The case of a bench mixer is a folded steel wrap with open ends, and this part closes the left one. Positions are in mm from the mixer's centre at bench level: x right, y back, z up.

- The wrap ends at x -192. Its outside runs through (y, z) = (-120, 28), (95, 28), (95, 113), (-88.8, 113) and (-120, 59). It is 1.5 mm DC01 with 1.5 mm inside bend radii.
- Along the bottom, the wrap's flanges stop at y -86 and y 77.5.
- The case stands on a base plate with its top at z 28 and its left edge at x -184. The gap beside that edge must be closed.
- A 21.8 mm post, fitted later from above, stands at x -174, y 0. Other parts begin at x -167.5.
- Outside joints are to be smooth, for wiping with 70% ethanol.
- Quantity: 1,200 a year.

Two jobs set the shape: filling the end of the wrap, and closing the gap beside the base plate. The same 1.5 mm DC01 as the wrap welds to it readily and takes the same powder coat. The piece is laser cut and bent once.

Its face follows the inside of the wrap with a 0.1 mm gap for the weld, so the outer face lies flush with the wrap's end and the seam can be ground smooth.

The lower edge turns in by 12 mm. The base plate starts 8 mm in, so the flange laps over it by 4 mm. The flange stops 1.5 mm short of the wrap's flanges at both ends, where a 1.5 mm round relief lets it fold without tearing the face beside it.

The post's near side is only 7.1 mm in, so a straight flange would hit it. A notch of 12.5 mm radius round the post's axis leaves 1.6 mm.

The folded flange alone doesn't quite close the gap beside the base plate. The notch reaches 2.5 mm past the plate's edge, which leaves a slit 15 mm long and 1.6 mm wide beside the post, and at both ends of the flange the 1.5 mm gap to the wrap's flange is open from the relief to the plate's edge, 8 mm in. So the reliefs and these gaps are welded up with filler rod when the wall is welded in, over the flange's full 12 mm so that the weld laps the plate too, and ground flush with the seam before painting. The slit is sealed from below with a smoothed bead of neutral-cure silicone once the post is tight. Whoever lifts the case off for service must cut this bead first and lay a new one afterwards.

The part in OpenSCAD (millimetres):

```openscad
// Left wall, lying on its outer face: x here is the mixer's y, y is its z,
// and z runs inward (to the mixer's right) from its x -192.

$fn = 96;

WIDTH = 384;
FRONT = -120;
BACK = 95;
SKIRT_Z = 28;
KNEE_Z = 59;
DECK_Z = 113;
SLOPE = 60;
SHEET = 1.5;
BEND_R = 1.5;
WELD_GAP = 0.1;
DECK_FRONT = FRONT + (DECK_Z - KNEE_Z) / tan(SLOPE);
FLANGE_FRONT = -86;  // inner edges of the bottom flanges
FLANGE_BACK = 77.5;
WALL_FLANGE = 12;  // the side walls turn in over the base
WALL_RELIEF = 1.5;  // welded up with the gaps at the flange's ends, and ground flush
POST_SEAT = 25;  // diameter of the notch round the post, sealed with silicone once that is tight
POST_X = 174;
PROFILE = [[FRONT, SKIRT_Z], [BACK, SKIRT_Z], [BACK, DECK_Z], [DECK_FRONT, DECK_Z], [FRONT, KNEE_Z]];
WALL_TAB = [FLANGE_FRONT + WALL_RELIEF, FLANGE_BACK - WALL_RELIEF];

bend = BEND_R + SHEET;
eps = 0.01;

// The flat of a side wall, down to where its flange begins to bend.
module wall_face() {
    difference() {
        offset(r = bend - SHEET - WELD_GAP) offset(delta = -bend) polygon(PROFILE);
        translate([FLANGE_FRONT, SKIRT_Z]) square([FLANGE_BACK - FLANGE_FRONT, bend]);
        for (y = [FLANGE_FRONT + WALL_RELIEF / 2, FLANGE_BACK - WALL_RELIEF / 2])
            translate([y, SKIRT_Z + bend]) circle(WALL_RELIEF / 2);
    }
}

// Section of the flange and its bend, reaching eps into the flat.
module flange_section() {
    step = 360 / $fn;
    centre = [SKIRT_Z + bend, bend];
    polygon(concat(
        [[SKIRT_Z, WALL_FLANGE]],
        [for (a = [180:step:270]) centre + bend * [cos(a), sin(a)]],
        [[SKIRT_Z + bend + eps, 0], [SKIRT_Z + bend + eps, SHEET]],
        [for (a = [270:-step:180]) centre + BEND_R * [cos(a), sin(a)]],
        [[SKIRT_Z + SHEET, WALL_FLANGE]]
    ));
}

difference() {
    union() {
        linear_extrude(SHEET) wall_face();
        translate([WALL_TAB[0], 0, 0])
            rotate([90, 0, 90])
                linear_extrude(WALL_TAB[1] - WALL_TAB[0]) flange_section();
    }
    translate([0, SKIRT_Z, WIDTH / 2 - POST_X])
        rotate([90, 0, 0])
            cylinder(r = POST_SEAT / 2, h = 2 * SHEET + 2 * eps, center = true);
}
```
